Please design the tray that carries a drone's four battery packs, 150 a year. Each pack is 200 x 90 x 55 mm and weighs 2 kg; they lie two side by side with their long sides along x, in two layers, on thin foam pads. They are soft pouch cells, so nothing hard may press up into them. Datum is the tray's centre. It stands on six M3 posts at x = ±76 and y = -78, 0 and 78. Cables run about 5 mm below it. Two 25 mm straps are bonded under it at x = ±40 and come up close against the packs' sides at y = ±90. A hard landing presses the packs down at 7 g. The tray is fitted from above through a rectangular opening of 207 x 188 mm.

Eight kilograms at 7 g is 550 N, or about 92 N a post if they share it evenly. A 2.5 mm plate of phenolic laminate, with four windows of 42 x 56 mm to save weight, would not safely take this. Its posts stand 152 mm apart along x, and soft cells cannot be counted on to stiffen it. Where windows and notches would leave 68 mm of its width, a moment of 6.3 N m gives 89 MPa, and the weaker grades break at about 100 MPa. At a modulus of 7 GPa the middle would sag about 20 mm, on to the cables. So the tray is of glass-epoxy laminate, also 2.5 mm, and has no windows: that gives 37 MPa, where this laminate breaks at over 300 MPa, and, at 20 GPa, a sag of 3.5 mm, which leaves the middle about 1.5 mm clear of the cables. With the windows it would still sag about 7 mm. This sheet does not conduct either if a pack's sleeve wears through. It is routed in one piece.

The outline is 200 x 186 mm, so it passes the opening with 3.5 mm at each end and 1 mm at each side. Four notches, 30 mm wide and 3 mm deep, bring the straps in to y = 90, where they rise straight along the packs and do not bow outward.

The six screw holes are countersunk to 6.7 mm. An M3 head then lies flush with the surface, and a landing that squeezes the pads flat cannot push a head into a cell. The tray weighs about 170 g; the windows would save only 42 g of that.

The model, in CadQuery:

```python
"""Battery tray. On six posts; each strap lies in a notch of both edges."""

import cadquery as cq

TRAY = (200, 186)
TRAY_T = 2.5  # glass-epoxy laminate, without windows: phenolic would sag on to the cables in a hard landing
TRAY_PITCH = (152, 156)
TRAY_SINK = 6.72  # for ISO 10642 M3: no head stands up under the pouch cells
PACK = (200, 90, 55)
STRAP_X = 40
STRAP_W = 25
TRAY_POSTS = [(i * TRAY_PITCH[0] / 2, j * TRAY_PITCH[1] / 2) for i in (-1, 1) for j in (-1, 0, 1)]

notches = (
    cq.Workplane("XY")
    .rarray(2 * STRAP_X, 2 * PACK[1] + 10, 2, 2)
    .rect(STRAP_W + 5, 10)
    .extrude(TRAY_T)
    .edges("|Z")
    .fillet(2.5)
)

tray = (
    cq.Workplane("XY")
    .rect(*TRAY)
    .extrude(TRAY_T)
    .edges("|Z")
    .fillet(6)
    .cut(notches)
    .faces(">Z")
    .workplane(origin=(0, 0, TRAY_T))
    .pushPoints(TRAY_POSTS)
    .cskHole(3.4, TRAY_SINK, 90)
)

result = tray
```
